The heart of a spray arm's slide: this part lets a long lance turn while a belt pushes it along. 160 a year.

Datum is the lance's axis, x = 0 at the rear face. The lance turns in two sealed 45 x 58 x 7 bearings, kept apart by a spacer, with 85 mm between their middles. It loads them with 95 N m. End plates hold them in, each with M5 screws at y = ±24, z = ±34.

A carrier plate lies on top at z = 43, with M5 screws at x = 25 and 67, y = ±24. The belt runs along the side at y = -34, clamped by M4 screws at x = 18 and 53, z = -38.5 and -13.5, and pushes with up to 550 N. In an overrun, an idler's flange reaches y = -33.6 beside the front 20 mm. The arm's beam leaves room to y = 41 and down to z = -50, but the block also passes over two earth terminals on the beam, which stand up to z = -45.4.

Bearings that carry 95 N m need seats in one line: 95 / 0.085 = 1.12 kN presses on each in opposite directions, before the weight itself. So the part is milled from solid 6061-T6, and one 58 mm bore goes straight through, bored in one pass. The spacer keeps the bearings at the ends, so no inner shoulder spoils that bore.

The block is 92 mm long, 68 wide and 86 high. That leaves 5 mm of wall at the sides, where room is short, and 14 above and below, where the lance's weight presses.

The front 20 mm of the belt side is cut back by 2 mm, so the idler's flange passes with 1.6 mm to spare; the wall there is 3 mm.

End threads are 13 mm deep and the top ones 12. The upper M4 threads for the belt break through into the bore, between the bearings; the lower ones are blind. The block stays bare.

CAD program (CadQuery, mm):

```python
"""Slider block."""

import cadquery as cq

PITCH = {3: 0.5, 4: 0.7, 5: 0.8, 6: 1, 8: 1.25, 10: 1.5, 12: 1.75, 16: 2, 20: 1.5}
TAP_DRILL = {3: 2.5, 4: 3.3, 5: 4.2, 6: 5, 8: 6.8, 10: 8.5, 12: 10.2, 16: 14, 20: 18.5}
LEAD_IN = 0.5
GUIDES = {25: (23, 22, 60, 6, 9, 48, 84, 40, 5.5, (35, 35), 8),
          20: (20, 17.5, 60, 5, 8.5, 44, 77.5, 30, 4.6, (36, 32), 6),
          15: (15, 15, 60, 4, 5.3, 34, 61.4, 28, 4.3, (26, 26), 5)}
LANCE_RAIL_Z = 15
FINE_PITCH = 5
SLIDER_Y, SLIDER_Z, SLIDER_X0, SLIDER_X1 = 34, LANCE_RAIL_Z + GUIDES[15][7], 227, 319
SLIDER_RELIEF = (20, 2)  # length, depth: it passes the idler's flanges
LANCE_BELT_Z = -26
LANCE_CLAMP_X = 262.5
LANCE_CLAMP_SCREWS = [(u, v) for u in (-3.5 * FINE_PITCH, 3.5 * FINE_PITCH) for v in (-12.5, 12.5)]
SLIDER_TOP_SCREWS = [(x, y) for x in (252, 294) for y in (-24, 24)]
SLIDER_END_SCREWS = [(y, z) for y in (-24, 24) for z in (-34, 34)]
ROLL_BEARING = (45, 58, 7)


def drill(body, plane, points, d, depth):
    return body.copyWorkplane(cq.Workplane(plane)).pushPoints(points).hole(d, depth)


def tap(body, plane, points, m, depth):
    """Blind thread, drilled three pitches deeper."""
    body = drill(body, plane, points, m, depth)
    return drill(body, plane, points, TAP_DRILL[m], depth + 3 * PITCH[m])


length = SLIDER_X1 - SLIDER_X0
near_end = cq.Plane(origin=(0, 0, 0), xDir=(0, 1, 0), normal=(-1, 0, 0))
far_end = cq.Plane(origin=(length, 0, 0), xDir=(0, 1, 0), normal=(1, 0, 0))
top = cq.Plane(origin=(0, 0, SLIDER_Z), xDir=(1, 0, 0), normal=(0, 0, 1))
front = cq.Plane(origin=(0, -SLIDER_Y, 0), xDir=(1, 0, 0), normal=(0, -1, 0))

relief = (
    cq.Workplane("XY")
    .box(*SLIDER_RELIEF, 2 * SLIDER_Z, centered=(False, False, True))
    .translate((length - SLIDER_RELIEF[0], -SLIDER_Y, 0))
)
body = (
    cq.Workplane("XY")
    .box(length, 2 * SLIDER_Y, 2 * SLIDER_Z, centered=(False, True, True))
    .cut(relief)
)

# A bore with its lead-in at both ends.
body = drill(body, far_end, [(0, 0)], ROLL_BEARING[1], length)
body = body.edges("%CIRCLE").chamfer(LEAD_IN)

for end in (far_end, near_end):
    body = tap(body, end, SLIDER_END_SCREWS, 5, 13)
body = tap(body, top, [(x - SLIDER_X0, y) for x, y in SLIDER_TOP_SCREWS], 5, 12)
for u, v in LANCE_CLAMP_SCREWS:
    place = [(LANCE_CLAMP_X + u - SLIDER_X0, LANCE_BELT_Z + v)]
    # The upper screws break through into the bore.
    body = (drill if v > 0 else tap)(body, front, place, 4, 10)

result = body
```
